- Steadies the free end of a small lead screw in a robot's box gripper, and stops the slide at full travel.
- Datum: the screw's axis along y; y 0 is where the nut's front face must stop.
- Screw: a 4 mm steel journal from y 0.3 to -10, up to 1,200 rpm.
- Above: an aluminium plate, underside 5.25 over the axis, with two M3 threads at 8 mm to each side and y -12. Screws are M3 x 12.
- Below: a carriage passes 4.75 under the axis. To one side a slide block passes 13.5 from it, to the other a frame stands 14.5 away.
- The plate's front edge is at y -20.6.
- Load: the nut, 20 wide, pushes with up to 60 N at the stop.
- 40 a year, dry, indoors.

There is 10 mm of height between plate and carriage, and the journal carries almost nothing. A ball bearing would need a housing; a plain bore in nylon does the job. At 1,200 rpm a 4 mm journal slides at 0.25 m/s, which PA12 takes dry. At 40 a year it is printed from powder, with no mould.

The block is 25 x 18 x 9.5 mm, which leaves 0.5 mm over the carriage and 1 mm beside the slide block. Its bore of 4.3 mm allows for the print's tolerance.

The rear face is the stop. It is wider than the nut, so 60 N spreads over nearly all of the nut's front, and two M3 screws hold the block against it. Their heads are sunk 3.2 mm from below, out of the carriage's way, and leave 5.7 mm of each screw for the plate.

The model, in build123d:

```python
"""Screw bearing. It is the slide's front stop too.
The origin is the whole gripper's: the screw's axis lies at x 23.5 and z -11.6, and the stop face, y 0 in the brief, at y -187.35."""

from build123d import *

PLATE = 6.35
CLEAR = {2.5: 2.9, 3: 3.4, 4: 4.5, 5: 5.5, 6: 6.6, 8: 9}  # ISO 273, medium
CAP_HEAD = {2.5: 4.5, 3: 5.5, 4: 7, 5: 8.5, 6: 10, 8: 13}  # ISO 4762
TOOL_REAR = 96
BACK_Y = TOOL_REAR - PLATE
CARRIAGE_Z = -PLATE - 10
SPINDLE_X, SPINDLE_Z, SLIDE_TRAVEL = 23.5, -11.6, 225
NUT_REAR = BACK_Y - 32
SPINDLE_END = NUT_REAR - 20 - SLIDE_TRAVEL
Y = Vector(0, 1, 0)
Z = Vector(0, 0, 1)
DOWN = (Align.CENTER, Align.CENTER, Align.MAX)
BOTH = (-1, 1)


def spot(at, normal=Z):
    """The place of a hole or screw: on a face, looking out of it."""
    return Plane(Vector(at), z_dir=Vector(normal)).location


def under(spots, depth):
    return [s * Pos(0, 0, -depth) for s in spots]


def drill(spots, d, depth, above=0.5):
    with Locations(*under(spots, -above)):
        Cylinder(d / 2, depth + above, align=DOWN, mode=Mode.SUBTRACT)


def clearance(spots, size, depth):
    drill(spots, CLEAR[size], depth + 0.5)


def counterbore(spots, size, head, depth):
    """spots lie where the heads bear, head under the face."""
    clearance(spots, size, depth)
    drill(under(spots, -head), CAP_HEAD[size] + 1, head)


def block(x, y, z, mode=Mode.ADD):
    with Locations((sum(x) / 2, sum(y) / 2, sum(z) / 2)):
        Box(abs(x[1] - x[0]), abs(y[1] - y[0]), abs(z[1] - z[0]), mode=mode)


BEARING_SCREWS = [spot((SPINDLE_X + s * 8, SPINDLE_END - 12, CARRIAGE_Z + 3.7), -Z) for s in BOTH]

with BuildPart() as bearing:
    block((SPINDLE_X - 12.5, SPINDLE_X + 12.5), (SPINDLE_END - 18, SPINDLE_END), (CARRIAGE_Z + 0.5, -PLATE))
    drill([spot((SPINDLE_X, SPINDLE_END, SPINDLE_Z), Y)], 4.3, 19)
    counterbore(BEARING_SCREWS, 3, 3.2, 6.3)

result = bearing.part
```
